- Holds the gear motor of a sweeping brush under a robot's chassis, shaft down.
- Datum: the motor's axis where it meets the chassis's underside; the floor is 172 mm below.
- Motor: 36 mm diameter, 92 long, its mounting face 118 below the datum. Centring spigot 22 x 2.5 mm, four M3 threads on a 28 mm circle. The lead leaves at the top.
- Brush: 78 mm radius, up to 2 N m when it catches on something.
- Chassis: flat, with M5 nuts welded where wanted.
- Room: 50 outboard to the skirt, 98 inboard to the castor's mounting.
- Wet, with grit. 1,000 a year.

The motor must stand 118 mm below the chassis, with its screws reached from below and its chassis screws not hidden by it. A Z in sheet steel gives both: the lower flange reaches outboard under the motor, the upper one inboard, and one upright joins them. The upright stands 26 mm from the axis, 8 clear of the motor, and 26 mm stay free above for the lead.

A caught brush pushes with 2 / 0.078 = 26 N at the floor, 170 mm below the upper bend: 4.4 N m. The bracket is 50 wide and 2 thick. Through the two 5.5 mm screw holes that leaves 26 mm³ and 170 MPa, under the 200 or so at which DC01 usually yields. A soft batch can yield at 140, so a hard catch is to be tested. In 1.5 mm sheet it would yield.

The motor's spigot centres in a 22.2 mm hole. The blank is laser-cut, bent twice and zinc-plated.

The part in FreeCAD (millimetres):

```python
"""Brush bracket, in the robot's coordinates: z = 0 is the floor, z points up and -x outboard. The brief's datum lies at (-192, -220, 172)."""

import math
import FreeCAD as App
import Part
from FreeCAD import Vector

UNDER = 172
PANEL_T = 2
CLEAR = {3: 3.4, 4: 4.5, 5: 5.5, 6: 6.6, 8: 9}  # ISO 273, medium
BRUSH_WEB, BRUSH_FLANGES, BRUSH_BRACKET_W, BRUSH_PILOT = 26, (32, 50), 50, 22
BRUSH_X = -192
BRUSH_Y = -220
BRUSH_MOTOR_Z = 54
BRUSH_PCD = 28


def circle(centre, pcd, count, start):
    angles = [math.radians(start + k * 360 / count) for k in range(count)]
    return [centre + Vector(math.cos(a), math.sin(a), 0) * (pcd / 2) for a in angles]


SIDES = (1, -1)
BRUSH = Vector(BRUSH_X, BRUSH_Y, BRUSH_MOTOR_Z - PANEL_T)
BRUSH_SCREWS = [Vector(BRUSH_X + 45, BRUSH_Y + s * 14, UNDER - PANEL_T) for s in SIDES]
GEARBOX_SCREWS = circle(BRUSH, BRUSH_PCD, 4, 45)


def fillet_bends(shape, radius, corners):
    """Round the edges along Y that pass through the (x, z) corners."""
    edges = [
        e for e in shape.Edges
        if e.BoundBox.YLength > 1
        and any(math.hypot(e.CenterOfMass.x - x, e.CenterOfMass.z - z) < 0.01 for x, z in corners)
    ]
    return shape.makeFillet(radius, edges)


def drill(places, d, depth=8):
    """Cutters through the sheet, centred on its lower face."""
    return [Part.makeCylinder(d / 2, depth, p - Vector(0, 0, depth / 2)) for p in places]


web, (upper, lower) = BRUSH_X + BRUSH_WEB, BRUSH_FLANGES
points = [
    (web + upper, UNDER),
    (web, UNDER),
    (web, BRUSH_MOTOR_Z),
    (web - lower, BRUSH_MOTOR_Z),
    (web - lower, BRUSH_MOTOR_Z - PANEL_T),
    (web + PANEL_T, BRUSH_MOTOR_Z - PANEL_T),
    (web + PANEL_T, UNDER - PANEL_T),
    (web + upper, UNDER - PANEL_T),
]
section = [Vector(x, BRUSH_Y - BRUSH_BRACKET_W / 2, z) for x, z in points]
bracket = Part.Face(Part.makePolygon(section + section[:1])).extrude(Vector(0, BRUSH_BRACKET_W, 0))

# The inner bend radius is the sheet's thickness
bracket = fillet_bends(bracket, 2 * PANEL_T, [points[1], points[5]])
bracket = fillet_bends(bracket, PANEL_T, [points[2], points[6]])

holes = drill([BRUSH], BRUSH_PILOT + 0.2)
holes += drill(GEARBOX_SCREWS, CLEAR[3])
holes += drill(BRUSH_SCREWS, CLEAR[5])
bracket = bracket.cut(holes)

result = bracket
Part.show(result)
```
